- Holds four rows of ten contacts and presents two card slots, one above the other, in a module cage. 400,000 a year; UL 94 V-0, -40 to +85 °C.
- x from the cage mouth, y from the column's middle, z from the board.
- Room: y = ±7.0, roof at z = 25.25, rear sheet at x = 63.0.
- Cards 1.0 ±0.1 thick at z = 6.73 and 19.1. Each nose: 11.2 x 4.7, from x = 38.4; module ends reach 47.3.
- An air channel 6.27 high, centred at z = 12.915, ends at x = 38.4 and must continue.
- Contact carriers enter from the rear: heads 9.3 wide and 1.5 high, two to a slot, from x = 45.8; feet 3.4 long in succession from 49.2, 11.6 to 11.8 wide; lugs 13.5 across at z = 1.9 to 3.4. The last has a 0.3 barb below its lugs.
- Beam tips, 0.3 wide at 0.8 pitch, lie near x = 40.4. In each slot the lower row is shifted 0.2 toward -y, the upper one 0.2 toward +y.
- The roof presses it down: 40 tails at 15 N, 1.9 long.
- Board: two 1.55 holes at x = 48.4, y = ±4.8.

PPS-GF40 is V-0 and stiff enough for thin walls. The housing is injection moulded, opening along x, with 0.5 degree of draft; two side slides form the lug tracks and the lands.

Each slot is 6 deep and closes from 1.3 to about 1.15, which centres the card. Above and below it, a comb of 0.5 grooves keeps the beam tips on pitch. Its ribs are only 1.0 long, so they fill. At least 0.8 of wall remains round the contact chamber.

The hood is open to the rear and the board. Tracks 1.54 high guide the lugs and take their upward push; the last carrier's barb snaps in and holds the others.

The top is drafted, so two level lands 0.7 wide take the press: 600 / (2 x 0.7 x 14.45) = 30 MPa. Posts 1.5 in diameter and 2.5 long enter the board before the tails.

A 9.4 x 4.6 duct continues the air channel, and two side tongues reach 3 into it to align the noses.

CAD program (FreeCAD, mm):

```python
"""Connector housing."""

from math import radians, sqrt, tan

import FreeCAD as App
import Part
from FreeCAD import Vector

T, BEND_R = 0.25, 0.3
STRIP_T = 0.08  # of a spring strip that is clamped under the cage's floor
PITCH = 14.25
DEPTH = 63.25
HEIGHT, STANDOFF = 25.5, STRIP_T + T  # over the board, on which the floor's front tabs lie
PORT_W, PORT_H = PITCH - T, 8.95  # SFP cage of INF-8074i, 14 x 8.95
FLOOR, ROOF, MID = STANDOFF + T, HEIGHT - T, (STANDOFF + HEIGHT) / 2
BACK = DEPTH - T
PLAY, FIT, SNUG = 0.05, 0.15, 0.02  # clearance of stamped faces, of moulded ones, and a side of those that place contacts
SEPARATOR_H = ROOF - FLOOR - 2 * PORT_H
NOSE_X, NOSE_L, NOSE_W, NOSE_TOP = 38.4, 9.2, 11.2, 5.4 - T  # the top stands 5.4 over the underside of a port's floor
PORT_L = NOSE_X + NOSE_L  # the housing's face is the second stop for a module, 47.5 long
SLOT_W, SLOT_H, SLOT_L, LEAD_IN = 9.4, 1.3, 6, 0.3
SLOT_UP = 2.8  # its middle over a port's floor, for the SFP card, 2.25 to 3.25 over the module's underside
NOSE_H = 2 * (NOSE_TOP - SLOT_UP)
SLOT_TAPER = 0.75  # degrees: the slot closes to 1.15 at the card's edge, and so centres it
SLOT_Z = (MID - SEPARATOR_H / 2 - SLOT_UP, MID + SEPARATOR_H / 2 + SLOT_UP)
DRAFT, WALL, FRONT_WALL, NOSE_WALL, CORNER_R = 0.5, 1.1, 1.6, 1.4, 0.3
SLOPE = tan(radians(DRAFT))
HOUSING_W, HOUSING_END = PORT_W - FIT, BACK - FIT
PARTING_X, INSIDE_X = PORT_L + FRONT_WALL / 2, PORT_L + FRONT_WALL
COMB_L, GROOVE_W, GROOVE_H, CHAMBER_W = 1.0, 0.5, 1.4, 8.4  # a groove for each beam's tip; ribs this thin fill no further
RAIL_W, TONGUE_L, DUCT = 1.1, 3, (9.4, 4.6)
LAND_W = 0.7  # a level strip on the drafted top, over each side wall
POST_D, POST_L, POST_PITCH = 1.5, 2.5, 9.6  # for holes of 1.55, which they fill before the tails touch the board
ROWS, WAYS, CONTACT_PITCH, ROW_OFFSET = 4, 10, 0.8, 0.2
ROOT_X = 45.8
ARM_H = 1.8
HEAD_H = 1.5
WAFER_W = 9.3
FOOT_L = 3.4
FOOT_H = 3.4
LUG_H = 1.5
BARB_H = 0.3
HEAD_L, LUG_L, LUG_Z = INSIDE_X - ROOT_X, (FOOT_L + ARM_H) / 2, FOOT_H - LUG_H
ROW_SIDE = (-1, 1, -1, 1)
X_AXIS = Vector(1, 0, 0)


def wedge(x, length, start, end):
    """A block along the x axis between two sections (width, height). A negative length runs to the front."""
    (w0, h0), (w1, h1) = start, end
    solid = Part.makeWedge(
        -w0 / 2, 0, -h0 / 2, -h1 / 2, -w1 / 2,
        w0 / 2, abs(length), h0 / 2, h1 / 2, w1 / 2,
    )
    turn = -90 if length > 0 else 90
    return solid.rotated(Vector(0, 0, 0), Vector(0, 0, 1), turn).translated(Vector(x, 0, 0))


def drafted_block(x, length, width, height, draft=DRAFT):
    """A block along the x axis that narrows from x on, on all four sides."""
    narrowing = tan(radians(draft)) * abs(length)
    return wedge(x, length, (width, height), (width - 2 * narrowing, height - 2 * narrowing))


def rounded_block(x, length, width, height, radius, draft=DRAFT):
    """A drafted block with round corners, whose axes stay parallel to x."""
    narrowing = tan(radians(draft)) * abs(length)
    y, z = width / 2 - radius, height / 2 - radius
    parts = [
        wedge(x, length, (width, 2 * z), (width - 2 * narrowing, 2 * z)),
        wedge(x, length, (2 * y, height), (2 * y, height - 2 * narrowing)),
    ]
    profile = Part.Face(Part.makePolygon([
        Vector(x, 0, 0),
        Vector(x, radius, 0),
        Vector(x + length, radius - narrowing, 0),
        Vector(x + length, 0, 0),
        Vector(x, 0, 0),
    ]))
    corner = profile.revolve(Vector(x, 0, 0), X_AXIS, 90)
    for angle, sy, sz in ((0, 1, 1), (90, -1, 1), (180, -1, -1), (270, 1, -1)):
        parts.append(corner.rotated(Vector(0, 0, 0), X_AXIS, angle).translated(Vector(0, sy * y, sz * z)))
    return parts[0].multiFuse(parts[1:]).removeSplitter()


def card_slot():
    return drafted_block(NOSE_X, SLOT_L, SLOT_W + tan(radians(SLOT_TAPER)) * SLOT_L, SLOT_H, SLOT_TAPER)


def contact_room():
    """What is hollow behind a card slot: a pocket for two wafers' heads, a chamber, and the comb's twenty grooves."""
    comb_x = NOSE_X + NOSE_WALL + COMB_L
    narrowing = SLOPE * (ROOT_X - comb_x)
    roof = HEAD_H - narrowing
    pocket_l = HEAD_L + PLAY
    side = SNUG + SLOPE * pocket_l
    pocket = drafted_block(INSIDE_X, -pocket_l, WAFER_W + 2 * side, 2 * (HEAD_H + side))
    chamber = rounded_block(ROOT_X, comb_x - ROOT_X, CHAMBER_W, 2 * HEAD_H, CORNER_R)
    chamber_end = rounded_block(
        comb_x - COMB_L, COMB_L, CHAMBER_W - 2 * narrowing, 2 * roof, CORNER_R - narrowing, draft=0
    )
    grooves = []
    for row in (0, 1):
        z = ROW_SIDE[row] * (roof - GROOVE_H / 2)
        for tail in (0, 1):
            for y in contact_y(row, tail):
                corner = Vector(comb_x - COMB_L, y - GROOVE_W / 2, z - GROOVE_H / 2)
                grooves.append(Part.makeBox(COMB_L, GROOVE_W, GROOVE_H, corner))
    grooves = Part.makeCompound(grooves).common(chamber_end)  # the outer grooves follow its corners
    return pocket.fuse(chamber).fuse(grooves)


def lug_track():
    """The slot in each side wall of the hood, for the wafers' lugs. The strip under it springs down, and catches the last wafer's barb."""
    last = INSIDE_X + (ROWS - 1) * FOOT_L
    bottom, top = LUG_Z - SNUG, LUG_Z + LUG_H + SNUG
    barb_z, barb_end = LUG_Z - BARB_H - SNUG, last + LUG_L + SNUG
    lead_x = HOUSING_END - LEAD_IN + SNUG
    outline = [
        (INSIDE_X, top),
        (INSIDE_X, bottom),
        (last, bottom),
        (last, barb_z),
        (barb_end, barb_z),
        (barb_end, bottom),
        (lead_x, bottom),
        (HOUSING_END, LUG_Z - LEAD_IN),
        (HOUSING_END, LUG_Z + LUG_H + LEAD_IN),
        (lead_x, top),
        (INSIDE_X, top),
    ]
    wire = Part.makePolygon([Vector(x, -HOUSING_W, z) for x, z in outline])
    return Part.Face(wire).extrude(Vector(0, 2 * HOUSING_W, 0))


def contact_y(row, tail):
    """Where every second contact of a row lies across the slot, from the first (tail 0) or the second (tail 1)."""
    return [(i - (WAYS - 1) / 2) * CONTACT_PITCH + ROW_SIDE[row] * ROW_OFFSET for i in range(tail, WAYS, 2)]


def body(x, length, draft):
    """A length of the hood's outside, with its two upper corners cut off."""
    block = drafted_block(x, length, HOUSING_W, ROOF, draft).translated(Vector(0, 0, ROOF / 2))
    across = sqrt(2) * (HOUSING_W / 2 + ROOF - BEND_R)  # clear of the cover's bends
    diamond = drafted_block(x, length, across, across, draft).rotated(Vector(0, 0, 0), X_AXIS, 45)
    return block.common(diamond)


# Two noses on a hood that is open to the rear and to the board
rail_y = (HOUSING_W - RAIL_W) / 2
nose = rounded_block(PORT_L, -NOSE_L, NOSE_W + 2 * SLOPE * NOSE_L, NOSE_H, 2 * CORNER_R)
nose = nose.cut(card_slot())
nose_front = min(nose.Faces, key=lambda face: face.CenterOfMass.x)
nose = nose.makeChamfer(LEAD_IN, nose_front.Edges)

housing = body(PARTING_X, HOUSING_END - PARTING_X, DRAFT)
housing = housing.fuse(body(PORT_L, PARTING_X - PORT_L, 0))
widening = SLOPE * (BACK - INSIDE_X)
inside = drafted_block(
    BACK, INSIDE_X - BACK, HOUSING_W - 2 * WALL + 2 * widening, 2 * (ROOF - WALL + widening)
)
ceiling = max(inside.Faces, key=lambda face: face.CenterOfMass.z)
inside = inside.makeFillet(CORNER_R, [edge for edge in ceiling.Edges if edge.CenterOfMass.x < BACK - 1])
housing = housing.cut(inside).cut(lug_track())

# Two lands take the seating press from the roof, over all four rows of tails
for s in (-1, 1):
    y = s * (HOUSING_W / 2 - WALL + LAND_W / 2)
    land = Part.makeBox(
        HOUSING_END - PARTING_X, LAND_W, WALL / 2, Vector(PARTING_X, y - LAND_W / 2, ROOF - WALL / 2)
    )
    housing = housing.fuse(land)

# The air of the separator's channel goes on through a duct, past the wafers and out of the rear cover
duct = rounded_block(PORT_L, FRONT_WALL, DUCT[0], DUCT[1], 2 * CORNER_R, draft=0)
housing = housing.cut(duct.translated(Vector(0, 0, MID)))

# Rails whose tongues reach into the separator
rail = drafted_block(PORT_L, -NOSE_L, RAIL_W, SEPARATOR_H)
tongue_w, tongue_h = RAIL_W - 2 * SLOPE * NOSE_L, SEPARATOR_H - 2 * T - FIT
tongue = Part.makeBox(TONGUE_L, tongue_w, tongue_h, Vector(NOSE_X - TONGUE_L, -tongue_w / 2, -tongue_h / 2))
for y in (-rail_y, rail_y):
    place = Vector(0, y, MID)
    housing = housing.fuse(rail.translated(place)).fuse(tongue.translated(place))

room = contact_room()
for z in SLOT_Z:
    housing = housing.fuse(nose.translated(Vector(0, 0, z))).cut(room.translated(Vector(0, 0, z)))

for s in (-1, 1):
    y = s * POST_PITCH / 2
    tip = Part.makeCone(POST_D / 2 - LEAD_IN, POST_D / 2, LEAD_IN, Vector(PARTING_X, y, -POST_L))
    shaft = Part.makeCylinder(POST_D / 2, POST_L - LEAD_IN, Vector(PARTING_X, y, LEAD_IN - POST_L))
    housing = housing.fuse(shaft.fuse(tip))

result = housing.removeSplitter()
Part.show(result)
```
